A motion platform weighing 600 kg with its load stands on a steel plate, which six adjustable feet hold clear of a concrete floor. Design the foot. Heights are from the floor.

- The plate is 15 mm thick with its underside at 60 mm. It is tapped M35 × 1.5 right through for each foot.
- A slotted lock nut, 52 mm across and 8 mm thick, tightens against the plate's underside.
- The plate must be able to come down 8 mm for levelling, by a spanner from the side.
- An M12 floor anchor on the foot's axis is drilled, set and tightened from above with the foot in place. Its 18 mm socket is up to 26 mm across. The anchor holds the foot down.
- Load: 5 kN down, 1 kN up.
- The plate's edge lies 35 mm from the axis.
- Indoor use; 180 a year.

Levelling and anchoring share one axis, so the foot is a hollow screw. It is sawn from 50 mm hexagon bar in C45 and turned from both ends. The bar's own flats serve the spanner, and its corners reach 29 mm from the axis, inside the plate's edge.

The bore is 27 mm, which passes the socket. It stops 14 mm above the floor, and a 13.5 mm hole goes on for the anchor. The anchor's nut therefore clamps that thick end straight to the concrete.

Between the bore and the thread's root about 3.1 mm of wall is left: 5 kN / 291 mm² = 17 MPa.

The foot is 73.5 mm tall, so it ends 1.5 mm below the plate's top at the nominal height. The thread runs down to 41.5 mm. The lock nut's lower face is at 52 mm, which leaves 10.5 mm for lowering the plate. The steel is blackened.

The model, in CadQuery:

```python
"""Levelling foot."""

import cadquery as cq

STAND_M = 35
STAND_H = 73.5
STAND_FLATS = 50
STAND_T = 14
STAND_BORE = 27
ANCHOR_HOLE = 13.5


foot = (
    cq.Workplane("XY")
    .polygon(6, STAND_FLATS, circumscribed=True)
    .extrude(STAND_T)
    .rotate((0, 0, 0), (0, 0, 1), 30)
    .faces(">Z")
    .workplane()
    .circle(STAND_M / 2)
    .extrude(STAND_H - STAND_T)
    .faces(">Z")
    .edges()
    .chamfer(1)
    .faces(">Z")
    .workplane()
    .cboreHole(ANCHOR_HOLE, STAND_BORE, STAND_H - STAND_T)
    .faces(">Z")
    .edges(cq.selectors.RadiusNthSelector(0))
    .chamfer(0.5)
)

result = foot
```
